This is the floor of a 650 g indoor walking robot; ten are needed a year, and people should see through it. From its centre, x to the tail, two 3 mm side rails stand with inner faces at y ±29 mm from x −99 to 108, with 10.1 mm notches at x −77, −57, 10, 77 and 97. A 3 mm bulkhead below, centred at x −6.9, has a tab 14 mm wide.

On top, a circuit board needs M2.5 screws at (−80.5, 0), (−80.5, 20.5), (−19.5, 20.5) and (−19.5, −20.5). Its serial socket, 30.8 × 12.5 mm, faces down at (−57, 16). A cover with feet reaching x ±117 takes M3 screws at x ±110.5. A 2.5 mm cable tie at x 42 loops round a cell holder spanning y −27 to 4.5. Servo plugs 8 mm wide must pass up near x −90.

The deck joins everything, stays clear and has screws pulling on it, so I rout it from 3 mm polycarbonate. That needs no tooling and suits ten a year. It is 58 mm wide to fit between the rails and 241 mm long, which carries it 3.5 mm past the cover's feet at each end.

Five 10 mm fingers a side reach out to y ±32, flush with the rails' outer faces, and locate them for bonding. The cutter leaves a 1.25 mm radius inside corners, so each finger has round reliefs at its root. The bulkhead's slot is 16.5 mm long for the same reason: its full width then spans the whole 14 mm tab.

The serial window is 32 × 13.5 mm. A 24 × 8 mm slot passes the servo plugs. The cover's screws get 4 mm holes for heat-set inserts, as 3 mm of plastic holds a thread poorly. The tie has one slot and one notch open to the deck's edge.

CAD program (build123d, mm):

```python
"""Deck."""

from math import sqrt
from build123d import *

LEFT, RIGHT = -1, 1
SHEET = 3
DECK_W = 58
DECK_HALF = 120.5
NOSE_R = 15
TAIL_X = 109
RAIL_IN = DECK_W / 2
RAIL_OUT = RAIL_IN + SHEET
TAB_W = 14
TAB_PLAY = 0.1
FINGER_W, FINGERS_AT = 10, (-10, 10)  # the deck's fingers, beside each corner hip and over the middle one
CORNER_R = 1.25  # what the router leaves in an inside corner
TIE_SLOT_L = 5
LEAD_SLOT_X, LEAD_SLOT_L, LEAD_SLOT_W = -90, 24, 8  # passes a servo plug
M25_CLEAR = 2.9
COVER_SCREW_X = 110.5
INSERT_D = 4  # M3 heat-set inserts in the deck take the cover's screws
MIDDLE_X = 10
HIP_PITCH = 77
FRONT_X, REAR_X = MIDDLE_X - HIP_PITCH, MIDDLE_X + HIP_PITCH
LEG_HORN_T = 2
ARM_UNDER = 14.4
ARM_T = 2
ARM_TOP = ARM_UNDER + ARM_T
HOLDER_W = 31.5
HOLDER_Y = -11.25
TIE_PLAY = 0.2
PACK_TIE_X = 42
BOARD_X = -50
BOARD_HOLES = ((-30.5, 0), (-30.5, 20.5), (30.5, 20.5), (30.5, -20.5))
SERIAL_AT = (-7, 16)
SERIAL_WINDOW = (32, 13.5)  # it looks down through the deck, so that a plug goes in with the cover on
FINGER_XS = [MIDDLE_X] + [hip + x for hip in (FRONT_X, REAR_X) for x in FINGERS_AT]
BULKHEAD_X = MIDDLE_X + LEG_HORN_T / 2 - ARM_TOP  # its rear face


def root_reliefs(x, y, wide, way):
    """The centres of the router's reliefs on both sides of the root of a tab that points along way, +1 or -1 in y."""
    inset = CORNER_R / sqrt(2)
    return [(x + i * (wide / 2 + inset), y + way * inset) for i in (-1, 1)]


with BuildPart() as p:
    with BuildSketch():
        with BuildLine():
            FilletPolyline((TAIL_X, RAIL_IN), (-DECK_HALF, RAIL_IN), (-DECK_HALF, -RAIL_IN), (TAIL_X, -RAIL_IN), radius=NOSE_R)
            ThreePointArc((TAIL_X, -RAIL_IN), (DECK_HALF, 0), (TAIL_X, RAIL_IN))
        make_face()
        with Locations(*[(x, 0) for x in FINGER_XS]):
            Rectangle(FINGER_W, 2 * RAIL_OUT)
        with Locations(*[c for x in FINGER_XS for side in (LEFT, RIGHT) for c in root_reliefs(x, side * RAIL_IN, FINGER_W, side)]):
            Circle(CORNER_R, mode=Mode.SUBTRACT)
        with Locations((-COVER_SCREW_X, 0), (COVER_SCREW_X, 0)):
            Circle(INSERT_D / 2, mode=Mode.SUBTRACT)
        with Locations(*[(BOARD_X + x, y) for x, y in BOARD_HOLES]):
            Circle(M25_CLEAR / 2, mode=Mode.SUBTRACT)
        with Locations((LEAD_SLOT_X, 0)):
            SlotOverall(LEAD_SLOT_L, LEAD_SLOT_W, rotation=90, mode=Mode.SUBTRACT)
        with Locations((BOARD_X + SERIAL_AT[0], SERIAL_AT[1])):
            RectangleRounded(*SERIAL_WINDOW, CORNER_R, mode=Mode.SUBTRACT)
        with Locations((BULKHEAD_X - SHEET / 2, 0)):
            RectangleRounded(SHEET + TAB_PLAY, TAB_W + 2 * CORNER_R, CORNER_R, mode=Mode.SUBTRACT)
        # ways for the battery tie
        with Locations((PACK_TIE_X, HOLDER_Y + HOLDER_W / 2 - TIE_PLAY + SHEET / 2)):
            RectangleRounded(TIE_SLOT_L, SHEET, CORNER_R, mode=Mode.SUBTRACT)
        with Locations((PACK_TIE_X, HOLDER_Y - HOLDER_W / 2 + TIE_PLAY)):
            RectangleRounded(TIE_SLOT_L, 2 * SHEET, CORNER_R, align=(Align.CENTER, Align.MAX), mode=Mode.SUBTRACT)
    extrude(amount=SHEET)

result = p.part
```
